Four phase leads are soldered to a board just above a motor's coil heads. This piece keeps their joints and loose strands from the windings.

All distances are from the motor's axis to the sides of an octagon, and heights from the stator's face. The coil heads end at height 7.5 and the board's underside is at 10. The joints lie at 31, within 5 mm of one pole's middle line. Inside, eight plastic walls end at 28. Outside, terminal pins 1 mm thick stand at 36, with coil ends running to them.

It is laid on before the board, and the whole stator is varnished afterwards. It sees 82 V and 130 °C. Yearly need: 3,000.

A flat ring is enough, because the coil heads carry it and the varnish holds it. PET film of 0.5 mm stays flat when laid on by hand. It leaves 2 mm of air below the board for the solder joints.

The hole is an octagon of 28.3 mm to each side, which drops over the inner walls with 0.3 mm of play and so centres the ring. The outside ends at 34.2 mm. That reaches 3 mm past the joints and stays 1.3 mm clear of the pins. Both outlines have eight equal sides, so the piece fits in any of eight positions and either way up.

A steel-rule die cuts outline and hole. The corners are rounded by 2 mm.

CAD program (build123d, mm):

```python
"""Cover disc. It lies on the coil heads, round the eight inner walls, and leaves 2 below the board for the leads' solder joints. z = 0 is its underside, 7.5 above the stator's face."""

import math
from build123d import *

POLES = 8
DISC_T, DISC_IN, DISC_OUT, DISC_R = 0.5, 28.3, 34.2, 2


def turned(x, y, angle):
    c, s = math.cos(math.radians(angle)), math.sin(math.radians(angle))
    return x * c - y * s, x * s + y * c


def slope(angle):
    return math.tan(math.radians(angle))


POLE_ANGLES = [k * 360 / POLES for k in range(POLES)]
HALF_POLE = 180 / POLES


def octagon(side, r):
    return [(*turned(side, side * slope(HALF_POLE), a), r) for a in POLE_ANGLES]


DISC_OUTLINE, DISC_HOLE = octagon(DISC_OUT, DISC_R), octagon(DISC_IN, DISC_R)


def outline(corners):
    """The face inside a list of corners."""
    with BuildSketch() as face:
        Polygon(*[c[:2] for c in corners], align=None)
        for radius in sorted({c[2] for c in corners} - {0}):
            spots = [c[:2] for c in corners if c[2] == radius]
            fillet([v for v in face.vertices() if any(math.dist((v.X, v.Y), s) < 1e-4 for s in spots)], radius)
    return face.sketch


def flat_piece(corners, thickness, holes=()):
    """A flat piece with round holes (x, y, d)."""
    with BuildPart() as piece:
        with BuildSketch():
            add(outline(corners))
            for x, y, d in holes:
                with Locations((x, y)):
                    Circle(d / 2, mode=Mode.SUBTRACT)
        extrude(amount=thickness)
    return piece.part


with BuildPart() as disc:
    add(flat_piece(DISC_OUTLINE, DISC_T))
    extrude(outline(DISC_HOLE), amount=DISC_T, dir=(0, 0, 1), mode=Mode.SUBTRACT)

result = disc.part
```
